First gear of a servo's reduction, on the motor shaft. The shaft is hardened steel, 1.5 mm, knurled to 1.58 mm over its last 2 mm, and ends 2.9 mm above the motor's front face, which is the datum. A fixed collar round the shaft stands 0.6 mm high.

The mating wheel has 50 teeth of module 0.3, 20° pressure angle and a profile shift of -0.4. Its axis is 9 mm away and its teeth lie from 1.25 to 2.35 mm above datum. The ratio is 5:1. Your gear turns in a chamber 4.5 mm across, with its ceiling at 3.4 mm.

Peak torque is 26.3 mN m, free speed 19,600 rpm at 7.4 V, with frequent reversals in grease. It must never slip on the shaft. Plan for 10,000 a year.

A 5:1 ratio against 50 teeth makes it 10 teeth. Unshifted, a hob would undercut so few. A shift of +0.4 almost removes the undercut, and it balances the wheel's -0.4, so the 9 mm centre distance holds.

The shift also sharpens the tips. I take 0.03 mm off the radius, which leaves them about 0.11 mm wide and the pinion 3.78 mm across, with 0.36 mm to the chamber's wall.

The bore is 1.5 mm and goes over the 1.58 mm knurl, which bites and holds the torque. That stretches a wall of only 0.5 mm under the tooth roots. A hard, brittle case could crack there, so I choose 42CrMo4, turned, hobbed, then hardened and tempered to stay tough.

At 2 mm long it uses the whole knurl. It begins 0.3 mm above the collar and overlaps the wheel at both ends. A 0.15 mm chamfer at the lower end of the bore starts it on the shaft.

The part in CadQuery (millimetres):

```python
"""Motor pinion. Its lower end is at z = 0, which is 0.9 mm above the motor's front face."""

import math
import cadquery as cq


class Gear:
    def __init__(self, module, teeth, shift, thinning):  # a mesh's backlash is the sum of its two thinnings
        self.module = module
        self.teeth = teeth
        self.shift = shift
        self.thinning = thinning


FINE_CHAMFER = 0.15
FAST_THINNING = 0.02
MOTOR_PINION = Gear(0.3, 10, 0.4, FAST_THINNING)
PRESSURE_ANGLE = 20
TOPPING = 0.1  # modules off a pinion's tips, which leaves them 0.38 modules wide
PRESS = 0.02
MOTOR_PINION_H = 2
MOTOR_SHAFT_D = 1.5


def tip_diameter(gear):
    return gear.module * (gear.teeth + 2 + 2 * gear.shift - (2 * TOPPING if gear.shift > 0 else 0))


def root_diameter(gear):
    return gear.module * (gear.teeth - 2.5 + 2 * gear.shift)


def flank(gear, tip=None):
    """One involute flank from root to tip, as (radius, degrees from the middle of the tooth)."""
    pressure = math.radians(PRESSURE_ANGLE)
    base = gear.module * gear.teeth / 2 * math.cos(pressure)
    thickness = gear.module * (math.pi / 2 + 2 * gear.shift * math.tan(pressure)) - gear.thinning
    low, high = root_diameter(gear) / 2, (tip or tip_diameter(gear)) / 2

    def half_angle(radius):
        roll = math.acos(min(base / radius, 1))
        return math.degrees(thickness / (gear.module * gear.teeth) + math.tan(pressure) - pressure - math.tan(roll) + roll)

    return [(r, half_angle(r)) for r in (low + (high - low) * k / 6 for k in range(7))]


def polar(radius, angle):
    return radius * math.cos(math.radians(angle)), radius * math.sin(math.radians(angle))


def teeth(gear, tip=None):
    """The toothed outline, with a tooth on +x."""
    side, pitch = flank(gear, tip), 360 / gear.teeth
    outline = cq.Workplane("XY")
    for middle in (k * pitch for k in range(gear.teeth)):
        rising = [polar(r, middle - a) for r, a in side]
        falling = [polar(r, middle + a) for r, a in reversed(side)]
        outline = (
            outline.spline(rising)
            .threePointArc(polar(side[-1][0], middle), falling[0])
            .spline(falling)
            .threePointArc(polar(side[0][0], middle + pitch / 2), polar(side[0][0], middle + pitch - side[0][1]))
        )
    return outline.close()


bore, tip = MOTOR_SHAFT_D / 2, tip_diameter(MOTOR_PINION) / 2
result = (
    cq.Workplane("XZ")
    .polyline([
        (bore, FINE_CHAMFER), (bore + FINE_CHAMFER, 0), (tip - FINE_CHAMFER, 0), (tip, FINE_CHAMFER), (tip, MOTOR_PINION_H), (bore, MOTOR_PINION_H)])
    .close()
    .revolve(360, (0, 0), (0, 1))
    .intersect(teeth(MOTOR_PINION, tip=2 * tip + PRESS).extrude(MOTOR_PINION_H))
)
```
